Design the rod of a 25 mm stroke air cylinder. Zero is the floor of the piston's seat, a 10 mm bore 6 mm deep with an O-ring in its wall. An M6 screw, tightened to 5 Nm, comes from behind to 10.2 mm past zero.

A plastic sleeve with a 10.2 mm hole sits in front of the piston and needs a shoulder to rest against at 9.5 mm. It has 12.2 mm of room inside beyond that. A 12.2 mm plastic bush and a lip seal for a 12 mm rod run between about 43 and 85 mm. The load screws on with M10 x 1.25, from a shoulder at 93.2 mm to the tip at 115.2 mm, and the fitter needs a hold for a spanner in front of the seal.

The rod carries up to 3.1 kN in end braking (estimated), takes 25 N sideways at its tip, and lives in coolant mist. 50,000 a year.

Coolant mist and a rubbing seal call for a hard steel that resists rust, so the rod is stainless 420, turned from bar, with its 12 mm running face ground.

The inner end steps down to a 9.96 mm neck, 9.5 mm long. It fits the piston's seat, and the step gives the sleeve its shoulder. The neck's end face takes the push directly. It is tapped M6 to 13.5 mm, 3.3 mm deeper than the screw reaches.

Two flats, 10 mm across, take up the last 6 mm before the outer shoulder. They start at 87.2 mm, so they never run back into the seal.

Behind the M10 thread a relief 2 mm wide and 8.2 mm across lets the load seat on the shoulder. There 3.1 kN makes 59 MPa; the tapped neck, 50 mm², sees about 150 MPa with 4.2 kN of clamping on top. Sideways, 25 N at the tip bends the rod at the bush by about 10 MPa.

The part in CadQuery (millimetres):

```python
"""Piston rod."""

from math import radians, tan
import cadquery as cq

STROKE = 25
LENGTH = 94 + STROKE
TRAVEL = STROKE + 0.2  # within ISO 15552's +2 / 0 on the stroke
M6 = 6
ROD_D, ROD_OUT = 12, 26  # WH, from the front face to the shoulder
THREAD_D = 10
THREAD_L = 22
FLATS_AF, FLATS_L = 10, 6
COVER_L = 28
CHANNEL_D = 5
SPIGOT_L = 5
SPIGOT_END = COVER_L + SPIGOT_L
BREAK = 0.3
BUMPER_H = 3
PISTON_L = LENGTH - TRAVEL - 2 * (SPIGOT_END + BUMPER_H)
ROD_SEAT = 6
HUB_L = 3.5
PISTON_AT = SPIGOT_END + BUMPER_H + PISTON_L / 2
ROD_AT = PISTON_AT + PISTON_L / 2 - ROD_SEAT
SHOULDER = LENGTH + ROD_OUT - ROD_AT
NECK_D = 9.96
NECK_L = ROD_SEAT + HUB_L
ROD_TAP, ROD_HOLE = 13.5, 17
RELIEF_D, RELIEF_W = 8.2, 2  # thread relief
TIP_CHAMFER = 1.2

rod = (
    cq.Workplane("XY")
    .circle(NECK_D / 2)
    .extrude(NECK_L)
    .edges("<Z")
    .chamfer(BREAK)
    .faces(">Z")
    .workplane()
    .circle(ROD_D / 2)
    .extrude(SHOULDER - NECK_L)
    .edges(">Z")
    .chamfer(BREAK)
    .faces(">Z")
    .workplane()
    .circle(RELIEF_D / 2)
    .extrude(RELIEF_W)
    .faces(">Z")
    .workplane()
    .circle(THREAD_D / 2)
    .extrude(THREAD_L - RELIEF_W)
    .edges(">Z")
    .chamfer(TIP_CHAMFER)
)

flats = (
    cq.Workplane("XY", origin=(0, 0, SHOULDER - FLATS_L))
    .pushPoints([(0, -(FLATS_AF + ROD_D) / 2), (0, (FLATS_AF + ROD_D) / 2)])
    .box(ROD_D, ROD_D, FLATS_L, centered=(True, True, False))
)

# A blind hole with the point of a 140 degree drill beyond, opened up for the M6 thread
point = CHANNEL_D / 2 * tan(radians(20))
bore = (
    cq.Workplane("XZ")
    .polyline(
        [
            (0, 0),
            (M6 / 2, 0),
            (M6 / 2, ROD_TAP),
            (CHANNEL_D / 2, ROD_TAP),
            (CHANNEL_D / 2, ROD_HOLE),
            (0, ROD_HOLE + point),
        ]
    )
    .close()
    .revolve(360, (0, 0, 0), (0, 1, 0))
)

result = rod.cut(flats).cut(bore)
```
